- Closes the front of a shower's valve body, seals four sliding stems and carries their latches.
- Datum: hose washer face on the thread's axis; y up, z forward.
- Body (ABS): land z 0.5, 24 wide, y 60.5 to 153.
- Ducts open at the land: an 8.6 mm chamber round each stem. The first runs on 8.6 wide to y 76.7; the second and third lead 5 wide to x 8 and −8, then up to the ports there; the fourth runs 8.6 wide up to the middle port.
- Dry pockets in the land: 4.6 wide along x ±8.2, past y 74.75; 3.2 wide at y 106.1, x −3.6 to 3.6.
- Stems: 4.8 mm at y 67, 82.5, 98, 113.5, inserted from behind. Their 2.5 × 1.5 O-rings rest at z 3.8 (first) and 3, and move back 3.7 and 3.3.
- Slider on the upper three: 8.6 wide, y 76.7 to 120, underside z 4.9, moves up 1.6; spring 3.6 outside, 8.5 long.
- Six-lug ring on the first stem: 8.5 mm; lug points stop at z 4.9. Turn it half of a 30° step, ramps 0.05 mm/degree; 50 N.
- Carrier: back z 6.8; 2.2 mm screws, heads seated at z 6.3 (±8.2/74.75) and 8.8 (±4.9/126).
- Key legs: 4.6 mm at x ±7.9, beside each stem. At full stroke they end at z 1.2 (first) and 2.4; leave 0.7 behind them for a gate's scar.
- Gasket face: centre y 148.4, z 2.5, leaning 10.5°; ports x −8, 0, 8.
- Block screw: −9/90.25, from the front.
- 10 bar; 100,000 yearly.

It closes ducts under pressure, so it is ABS, welded to the ABS body along an energy director round the ducts. Spigots locate it first.

The plate is only 1.8 mm thick, but each O-ring needs a bore for its whole stroke. Bosses in front and collars behind lengthen the four 5 mm bores, so each ring's middle stays inside, though by only 0.2 mm on the spray stems at full stroke. A lead-in 0.8 mm wider than the bore lets each stem enter from behind without cutting its ring. One mould pin forms each bore from end to end, with no line across it.

On the end of the first boss stand twelve saw teeth, one per 30° step; their ramps turn the ring as the lugs come down. The bosses also centre the carrier, and four more take its screws.

Two stops limit the slider, and the upper one houses its spring. A wedge at the top gives the gasket its leaning face; the rain port behind it has a bell mouth from 6.6 mm. A notch lets the block screw through.

The model, in FreeCAD:

```python
"""Valve lid."""

import math

import FreeCAD as App
import Part
from FreeCAD import Vector

TILT = 10.5
HEAD_Y, HEAD_Z = 191.7, 26.9
LEAN = App.Placement(Vector(0, HEAD_Y, HEAD_Z), App.Rotation(Vector(1, 0, 0), TILT))
PAD = -16.1
RIB = 1.4
RIDGE_W, RIDGE_H = 0.56, 0.3  # energy directors, drawn as moulded; they melt into the other piece's land
PORT_Y = -47
PORT_PITCH = 8
PORT_D = 5
PAD_W = 27
PAD_H = 11
PORTS = [(k * PORT_PITCH, PORT_Y) for k in (-1, 0, 1)]
BOSS_D = 5
KEY_PITCH, PAUSE_Y = 15.5, 67
JET_KEY_Y, BLADE_KEY_Y, RAIN_KEY_Y = SPRAY_YS = [PAUSE_Y + k * KEY_PITCH for k in (1, 2, 3)]
VALVE_YS = [PAUSE_Y, *SPRAY_YS]
LEG_X = 7.9
GUIDE_D = 4.75
JAW_TIP = 10.5
LEG_RECESS = 0.6
PAUSE_STROKE = 3.6
BODY_HALF, BODY_FOOT, BODY_TOP, BODY_R = 12, 60.5, 153, 2
CARRIER_BACK = 6.8
LID_TOP = 2.3
LID_BACK = 0.5
CHAMBER_D = 8.6
CROSSOVER_Y, CROSSOVER_W, CROSSOVER_L = 75.1, 8.6, 3.2  # the port from the on/off valve's chamber back into the gallery
BELL_D, BELL_H = 6.6, 1.2  # the bell mouth from the rain duct into the neck
DRY_X, DRY_W, DRY_YS = 8.2, 4.6, [y - 7.4 for y in SPRAY_YS[1:]]  # pockets that keep the walls even
PLAY = 0.15  # a side, in running fits
BORE = 5
LEAD_IN = 0.8
SEAL_BOSS = 8.8
SPRAY_COLLAR = -1.3
PAUSE_COLLAR = -1
TRACK = 4.9
SLIDER_FOOT = 76.7
SLIDER_TOP = 120
SLIDER_TRAVEL = 1.6
SLIDER_SPRING = dict(wire=0.3, outer=3.6, active_coils=7, free_length=11.2, fitted_length=8.5)
POCKET_END = SLIDER_TOP + SLIDER_SPRING["fitted_length"]
CARRIER_SCREWS = [(k * x, y, seat) for x, y, seat in ((DRY_X, PAUSE_Y + KEY_PITCH / 2, 6.3), (4.9, 126, 8.8)) for k in (-1, 1)]
BLOCK_SCREW, NOTCH_W = (-9, JET_KEY_Y + KEY_PITCH / 2), 4.8
PILOT_D = 1.8
SHORT_SCREW = 6.5
SLEEVE_BORE = 9
TEETH_BORE = 6.3
RING_T = 1.6
RING_PLAY = 0.1
STEP = 30
LUG = 12
LUG_PLAY = 3
LAND = 3
RISE = 0.05
RING_Z = JAW_TIP - RING_PLAY - RING_T / 2
LUG_TIP = RING_T / 2 + LUG / 2 * RISE
CAM_ROOT = RING_Z - LUG_TIP - PAUSE_STROKE
SEAL_BORES = [(PAUSE_Y, PAUSE_COLLAR, CAM_ROOT)] + [(y, SPRAY_COLLAR, TRACK - 0.1) for y in SPRAY_YS]  # place, collar's end and mouth


def cone(x, y, z, bottom, top, height):
    """An upright cone standing on (x, y, z)."""
    return Part.makeCone(bottom, top, height, Vector(x, y, z))


def rounded_plate(width, length, radius, y, z, height):
    plate = Part.makeBox(width, length, height, Vector(-width / 2, y - length / 2, z))
    return plate.makeFillet(radius, [e for e in plate.Edges if e.BoundBox.ZLength > height / 2])


def tapered_block(width, length, y, z, height, taper):
    """A block that narrows upwards by the taper angle on each side."""
    sections = []
    for rise in (0, height):
        inset = rise * math.tan(math.radians(taper))
        dx, dy = width / 2 - inset, length / 2 - inset
        corners = [Vector(i * dx, y + j * dy, z + rise) for i, j in ((-1, -1), (1, -1), (1, 1), (-1, 1))]
        sections.append(Part.makePolygon(corners + corners[:1]))
    return Part.makeLoft(sections, True, True)


def stroke(path, width, z, height):
    """A band with round ends along a path."""
    slots = []
    for (ax, ay), (bx, by) in zip(path, path[1:]):
        a, b = Vector(ax, ay, z), Vector(bx, by, z)
        along = (b - a).normalize() * (width / 2)
        across = Vector(-along.y, along.x, 0)
        outline = Part.Wire([
            Part.LineSegment(a - across, b - across).toShape(),
            Part.Arc(b - across, b + along, b + across).toShape(),
            Part.LineSegment(b + across, a + across).toShape(),
            Part.Arc(a + across, a - along, a - across).toShape(),
        ])
        slots.append(Part.Face(outline).extrude(Vector(0, 0, height)))
    return slots[0].multiFuse(slots[1:]) if len(slots) > 1 else slots[0]


def weld_ridges(passages):
    """An energy director round each passage, hanging from the passages' top faces."""

    def rim(face, k):
        foot = face.OuterWire.makeOffset2D((RIB + k * RIDGE_W) / 2).Wires[0]
        crest = face.OuterWire.makeOffset2D(RIB / 2 + k * 0.05).Wires[0].translated(Vector(0, 0, -RIDGE_H))
        return Part.makeLoft([foot, crest], True)

    tops = [face for face in passages.Faces if face.CenterOfMass.z > LID_BACK - 0.1]
    return [rim(face, 1).cut(rim(face, -1)) for face in tops]


def in_handle(x, y, z):
    """A point of the head, in the handle's frame."""
    return LEAN.multVec(Vector(x, y, z))


OUTLET_Y = in_handle(0, PORT_Y, PAD).y


def ducts():
    """The chambers in front of the seats, with the way to the crossover and the three spray ducts."""
    crossover_l = KEY_PITCH * 0.6
    floor = LID_BACK - 1
    plan = [Part.makeCylinder(CHAMBER_D / 2, 1, Vector(0, y, floor)) for y in VALVE_YS[:3]]
    plan.append(rounded_plate(CROSSOVER_W, crossover_l, 1.2, CROSSOVER_Y + CROSSOVER_L / 2 - crossover_l / 2, floor, 1))
    plan.append(stroke([(0, RAIN_KEY_Y), (0, OUTLET_Y - 1)], CHAMBER_D, floor, 1))
    for x, y in ((PORT_PITCH, JET_KEY_Y), (-PORT_PITCH, BLADE_KEY_Y)):
        plan.append(stroke([(0, y), (x, y + 3), (x, OUTLET_Y + 0.8)], PORT_D, floor, 1))
    return plan[0].multiFuse(plan[1:]).removeSplitter()


def tooth(*edges):
    """A cam tooth round the Z axis, through (angle, bottom, top) rows."""
    inner, outer = TEETH_BORE / 2 - 0.5, SLEEVE_BORE / 2 + 0.5
    rows = [
        Part.makePolygon(
            [Vector(inner, 0, low), Vector(outer, 0, low), Vector(outer, 0, high), Vector(inner, 0, high), Vector(inner, 0, low)]
        ).rotated(Vector(0, 0, 0), Vector(0, 0, 1), a)
        for a, low, high in edges
    ]
    return Part.makeLoft(rows, True, True)


# fixed teeth that turn the ring half a step at the end of a press
wall, root, base = (STEP - LUG_PLAY / 2) / 2, CAM_ROOT - LUG / 2 * RISE, CAM_ROOT - 0.6
tip = root + (STEP - LAND) * RISE
one_tooth = tooth((wall - STEP, base, tip), (wall - STEP + LAND, base, tip), (wall, base, root))
teeth = [one_tooth.rotated(Vector(0, 0, 0), Vector(0, 0, 1), k * STEP) for k in range(360 // STEP)]
saw = teeth[0].multiFuse(teeth[1:])
saw = saw.common(cone(0, 0, 0, SEAL_BOSS / 2 - 0.05, SEAL_BOSS / 2 - 0.15, RING_Z))
saw = saw.cut(Part.makeCylinder(TEETH_BORE / 2, 5, Vector(0, 0, CAM_ROOT)))
saw = saw.fuse(Part.makeCylinder(TEETH_BORE / 2, CAM_ROOT - base, Vector(0, 0, base)))

lid = rounded_plate(2 * BODY_HALF, BODY_TOP - BODY_FOOT, BODY_R, (BODY_FOOT + BODY_TOP) / 2, LID_BACK, LID_TOP - LID_BACK)
# the way down to the block's screw, between two keys and outside the water
lid = lid.cut(stroke([BLOCK_SCREW, (-2 * BODY_HALF, BLOCK_SCREW[1])], NOTCH_W, LID_BACK, LID_TOP - LID_BACK))

# wedge under the neck gasket
lid = lid.fuse(rounded_plate(PAD_W - 1, PAD_H - 1, BODY_R, OUTLET_Y, LID_BACK, 4))
neck = Part.makeBox(2 * PAD_W, PAD_H + 7, 5)
neck.Placement = LEAN.multiply(App.Placement(Vector(-PAD_W, PORT_Y + 3 - (PAD_H + 7) / 2, PAD), App.Rotation()))
lid = lid.cut(neck)

for y, collar, mouth in SEAL_BORES:  # bosses, which also locate the carrier, and collars
    boss_top = base + 0.1 if y == PAUSE_Y else mouth
    lid = lid.fuse(cone(0, y, LID_TOP, SEAL_BOSS / 2, SEAL_BOSS / 2 - 0.04, boss_top - LID_TOP))
    lid = lid.fuse(cone(0, y, collar, BORE / 2 + 1, BORE / 2 + 1.05, LID_BACK - collar))
lid = lid.fuse(saw.translated(Vector(0, PAUSE_Y, 0)))

# the slider's stops; the upper one holds its spring
stop_h = CARRIER_BACK - 0.1 - LID_TOP
stop_l = POCKET_END + RIB - SLIDER_TOP - SLIDER_TRAVEL
lid = lid.fuse(tapered_block(BORE, RIB, SLIDER_FOOT - RIB / 2, LID_TOP, stop_h, 0.5))
lid = lid.fuse(
    tapered_block(SLIDER_SPRING["outer"] + 0.3 + 2 * RIB, stop_l, POCKET_END + RIB - stop_l / 2, LID_TOP, stop_h, 0.5)
)
pocket_w, pocket_l = SLIDER_SPRING["outer"] + 0.3, SLIDER_SPRING["fitted_length"]
lid = lid.cut(
    tapered_block(pocket_w, pocket_l, POCKET_END - 0.02 - pocket_l / 2, TRACK - SLIDER_SPRING["outer"] / 2 - 0.1, 5, -0.5)
)

# spigots that locate it in the body's dry pockets
for x, y, _ in CARRIER_SCREWS[:2]:
    lid = lid.fuse(Part.makeCylinder(DRY_W / 2 - 0.05, 2.2, Vector(x, y, LID_BACK - 2.2)))
lid = lid.fuse(stroke([(-2, DRY_YS[1]), (2, DRY_YS[1])], 3.1, LID_BACK - 2.2, 2.2))

for x, y, seat in CARRIER_SCREWS:
    lid = lid.fuse(cone(x, y, LID_TOP, BOSS_D / 2 + 0.05, BOSS_D / 2 - 0.05, seat - RIB - LID_TOP))
    lid = lid.cut(cone(x, y, seat - SHORT_SCREW - 0.6, PILOT_D / 2 - 0.04, PILOT_D / 2 + 0.04, SHORT_SCREW))

for y, collar, mouth in SEAL_BORES:  # seal bore; the stem comes from behind, through a lead-in wider than its ring
    r = BORE / 2
    profile = [
        Vector(0, y, collar),
        Vector(r + LEAD_IN / 2, y, collar),
        Vector(r + 0.02, y, collar + LEAD_IN),
        Vector(r - 0.02, y, mouth - 0.15),
        Vector(r + 0.15, y, mouth),
        Vector(0, y, mouth),
    ]
    face = Part.Face(Part.makePolygon(profile + profile[:1]))
    lid = lid.cut(face.revolve(Vector(0, y, 0), Vector(0, 0, 1), 360))

# ports, and room for the on/off key's legs
for x, y in [(x, OUTLET_Y) for x, _ in PORTS] + [(k * LEG_X, PAUSE_Y) for k in (-1, 1)]:
    lid = lid.cut(Part.makeCylinder(PORT_D / 2 - 0.05, 20, Vector(x, y, -10)))
# recesses under the spray keys' legs
for y in SPRAY_YS:
    for k in (-1, 1):
        lid = lid.cut(Part.makeCylinder(GUIDE_D / 2 + PLAY, LEG_RECESS, Vector(k * LEG_X, y, LID_TOP - LEG_RECESS)))
lid = lid.cut(cone(0, OUTLET_Y, LID_BACK, BELL_D / 2, PORT_D / 2 - 0.05, BELL_H))
lid = lid.multiFuse(weld_ridges(ducts()))

result = lid.removeSplitter()
Part.show(result)
```
